- The final wheel and output shaft of a micro servo.
- Datum: lower face of the ball bearing, z up.
- Bearing: 5 mm bore, inner ring 6.1 mm outside, z = 0 to 2.0; it slides on over the shaft's top.
- Horn: 20-tooth spline, 4.85 mm across, 3.1 mm long, top at z = 7.0; M2.5 screw, 4.5 mm deep.
- Driving pinion: 10 teeth, module 0.25, 20°, shifted out 0.42 modules, z = -4.1 to -1.0, axis 5.5 mm away, above its own wheel of 4.3 mm radius.
- Sensor shaft from below: 1.5 mm diameter, flat 0.55 mm from the axis from z = -1.4 to its end at -0.3. At neutral the flat faces the pinion. No angular play; it also supports this part.
- Below: a gear at z = -4.0, widening at z = -6.1 to 4.5 mm radius.
- Housing stops: radius 4.5 to 4.9, z = -5.7 to 0, faces 106° each side of neutral, which points away from the pinion; stop at 90°.
- 370 N mm, plus 25 N sideways at the horn; weather reaches the spline. Hobs start at module 0.3. 50,000 yearly.

Teeth, stop lug and spline on one shaft would take many cuts, and module 0.25 is below the hobs' range. So the blank is metal injection moulded in 420 stainless, which hardens and resists weather. It is then turned, tapped, broached, hardened and ground at the journal.

The centres give a wheel of 34 teeth; its 2.8 mm face carries 370/4.25 = 87 N. The journal is 4.985 mm, so the bearing slides over it, and the spline below 5 mm lets it pass. A 5.6 mm shoulder takes a pull on the horn.

The sensor shaft enters a round pilot 2.4 mm deep, which takes side load. Above it a 0.7 mm D-shaped land, of which the tap drill's point leaves 0.5 to 0.6 mm, grips the flat by 0.015 mm and removes angular play. The land also rests on the flat's step and passes a push to the shaft.

The lug is 32° wide, which gives the 90° stop. It extends 1.9 mm below the wheel for more bearing area. A ring recess under the wheel saves 0.2 g.

CAD program (CadQuery, mm):

```python
"""Output gear. Origin: the middle of the wheel's underside, 3.8 mm below the bearing's lower face. Names in _Z are heights from the servo's underside."""

import math
import cadquery as cq

PLAY, END_PLAY, LEAD_IN = 0.05, 0.1, 0.2
RUNNING = 0.015
SLIP = 0.01
PRESSURE_ANGLE, SHIFT = 20, 0.42
MESH_4 = (0.25, 10, 34, SHIFT, -SHIFT, 0.02)
SECOND_Z = 17.0
SECOND_FACE = 1.2
OUTPUT_Z, OUTPUT_FACE = 20.5, 2.8
WEB_HUB_D, WEB_RIM_D = 3.0, 5.8  # recess under the wheel, half its face deep
BEARING_BORE = 5
BEARING_Z = 24.3
TIP_Z = 31.3
SPLINE_TEETH, SPLINE_D, SPLINE_ROOT_D, SPLINE_L, SPLINE_LAND, SPLINE_CHAMFER = 20, 4.85, 4.35, 3.1, 0.14, 0.2
NECK_D, NECK_Z = 4.3, 27.0
HORN_THREAD, HORN_PITCH, HORN_SINK_D = 2.5, 0.45, 3.0
HORN_DEPTH, DRILL_POINT = 4.5, 140
JOURNAL_D, JOURNAL_END_D, JOURNAL_LEAD = BEARING_BORE - RUNNING, 4.8, 0.5
SHOULDER_D, SHOULDER_Z = 5.6, BEARING_Z - END_PLAY  # a pull on the horn brings it up against the inner ring
PILOT_L, LAND_L, FLAT_GRIP = 2.4, 0.7, 0.015  # FLAT_GRIP: across the flat
DRIVE_DEPTH = PILOT_L + LAND_L  # the tap drill meets it, so that a broach can pass
HORN_DRILL_DEPTH = TIP_Z - OUTPUT_Z - DRIVE_DEPTH
LUG_R, LUG_Z, LUG_HALF_ANGLE = 4.75, SHOULDER_Z - END_PLAY, 1.5 * 360 / MESH_4[2]
LUG_FOOT_Z = SECOND_Z + SECOND_FACE + 4 * END_PLAY  # the lug goes on under the wheel, to 0.4 mm above the wide part of the gear below
POT_SHAFT_D = 1.5
POT_FLAT = 0.55


def polar(radius, degrees):
    return radius * math.cos(math.radians(degrees)), radius * math.sin(math.radians(degrees))


def level(z):
    return cq.Workplane("XY", origin=(0, 0, z))


def teeth(module, count, shift, thinning=0.0, phase=0):
    """Involute spur teeth; a tooth stands on +X, or phase pitches further round."""
    alpha, pitch_r, step = math.radians(PRESSURE_ANGLE), module * count / 2, 360 / count
    base_r, root_r, tip_r = pitch_r * math.cos(alpha), pitch_r - module * (1.25 - shift), pitch_r + module * (1 + shift)
    thickness = module * (math.pi / 2 + 2 * shift * math.tan(alpha)) - thinning

    def half(r):
        at = math.acos(min(base_r / r, 1))
        return math.degrees(thickness / (2 * pitch_r) + math.tan(alpha) - alpha - math.tan(at) + at)

    foot_r = max(base_r, root_r + 0.2 * module)
    mid_r = (foot_r + tip_r) / 2
    outline = level(0).moveTo(*polar(foot_r, phase * step - half(foot_r)))
    for k in range(count):
        a = (k + phase) * step
        outline = (
            outline.threePointArc(polar(mid_r, a - half(mid_r)), polar(tip_r, a - half(tip_r)))
            .threePointArc(polar(tip_r, a), polar(tip_r, a + half(tip_r)))
            .threePointArc(polar(mid_r, a + half(mid_r)), polar(foot_r, a + half(foot_r)))
            .threePointArc(polar(root_r, a + step / 2), polar(foot_r, a + step - half(foot_r)))
        )
    return outline.close()


def wheel_teeth(mesh, phase=0):
    return teeth(mesh[0], mesh[2], mesh[4], mesh[5], phase)


def spline_teeth(z):
    step, land = 360 / SPLINE_TEETH, math.degrees(SPLINE_LAND / SPLINE_D)
    corners = ((SPLINE_D, -land), (SPLINE_D, land), (SPLINE_ROOT_D, step / 2 - land), (SPLINE_ROOT_D, step / 2 + land))
    return level(z).polyline([polar(d / 2, k * step + a) for k in range(SPLINE_TEETH) for d, a in corners]).close()


def sector(radius, half_angle):
    """A slice of a disc about -X."""
    start, middle, end = [polar(radius, 180 + side * half_angle) for side in (-1, 0, 1)]
    return level(0).moveTo(0, 0).lineTo(*start).threePointArc(middle, end).close()


def drive_flat(play=0.0, tight=0.0):
    """The D section of the potentiometer's shaft, grown by play all round and narrowed by tight across the flat."""
    radius, flat = POT_SHAFT_D / 2 + play, POT_FLAT + play - tight
    y = math.sqrt(radius**2 - flat**2)
    return level(0).moveTo(flat, y).threePointArc((-radius, 0), (flat, -y)).close()


def drive_hole(stock=0.0):
    """The section that is broached through the output gear, less the stock a side."""
    return drive_flat(SLIP / 2 - stock, SLIP + FLAT_GRIP)


def web_recess():
    return level(0).circle(WEB_RIM_D / 2).circle(WEB_HUB_D / 2)


def output_blank(journal_d=JOURNAL_D, broach_stock=0.0):
    """The output gear before turning and tapping; journal and D hole are at finished size unless stock is given. Origin: the middle of the wheel's underside."""
    shoulder, neck, tip = (z - OUTPUT_Z for z in (SHOULDER_Z, NECK_Z, TIP_Z))
    gear = (
        wheel_teeth(MESH_4, phase=0.5).extrude(OUTPUT_FACE)
        .union(level(OUTPUT_FACE).circle(SHOULDER_D / 2).extrude(shoulder - OUTPUT_FACE))
        .union(level(shoulder).circle(journal_d / 2).extrude(neck - shoulder))
        .union(spline_teeth(neck).extrude(tip - neck))
    )

    # Stop lug on the side away from the mesh; recess, pilot and D hole below
    lug_foot = (
        sector(LUG_R, LUG_HALF_ANGLE).extrude(LUG_FOOT_Z - OUTPUT_Z)
        .cut(level(0).circle(WEB_RIM_D / 2).extrude(LUG_FOOT_Z - OUTPUT_Z))
    )
    return (
        gear.union(sector(LUG_R, LUG_HALF_ANGLE).extrude(LUG_Z - OUTPUT_Z))
        .union(lug_foot)
        .cut(web_recess().extrude(OUTPUT_FACE / 2))
        .cut(drive_hole(broach_stock).extrude(DRIVE_DEPTH))
        .cut(level(0).circle((POT_SHAFT_D + SLIP) / 2).extrude(PILOT_L))
        .cut(cq.Workplane(obj=cq.Solid.makeCone(POT_SHAFT_D / 2 + LEAD_IN, POT_FLAT - PLAY, 2 * LEAD_IN)))
    )


neck, tip = NECK_Z - OUTPUT_Z, TIP_Z - OUTPUT_Z
foot, outside, tip_r = tip - SPLINE_L, SHOULDER_D / 2, SPLINE_D / 2 - SPLINE_CHAMFER
core = (HORN_THREAD - HORN_PITCH) / 2
gear = output_blank()

# Neck with the bearing's lead-in, chamfer of the spline
neck_cut = (
    cq.Workplane("XZ")
    .polyline([(NECK_D / 2, neck), (JOURNAL_END_D / 2, neck), (JOURNAL_D / 2, neck - JOURNAL_LEAD), (outside, neck - JOURNAL_LEAD), (outside, foot), (NECK_D / 2, foot)])
    .close()
    .revolve(360, (0, 0), (0, 1))
)
spline_cut = (
    cq.Workplane("XZ")
    .polyline([(tip_r, tip), (outside, tip - outside + tip_r), (outside, tip)])
    .close()
    .revolve(360, (0, 0), (0, 1))
)
gear = gear.cut(neck_cut).cut(spline_cut)

# Tapped hole for the horn screw
gear = (
    gear.faces(">Z").workplane(origin=(0, 0, tip))
    .cskHole(HORN_THREAD, HORN_SINK_D, 90, HORN_DEPTH)
    .faces(">Z").workplane(origin=(0, 0, tip))
    .hole(2 * core, HORN_DRILL_DEPTH)
)
drill_point = cq.Solid.makeCone(
    core, 0, core / math.tan(math.radians(DRILL_POINT / 2)),
    pnt=cq.Vector(0, 0, tip - HORN_DRILL_DEPTH), dir=cq.Vector(0, 0, -1),
)

result = gear.cut(cq.Workplane(obj=drill_point))
```
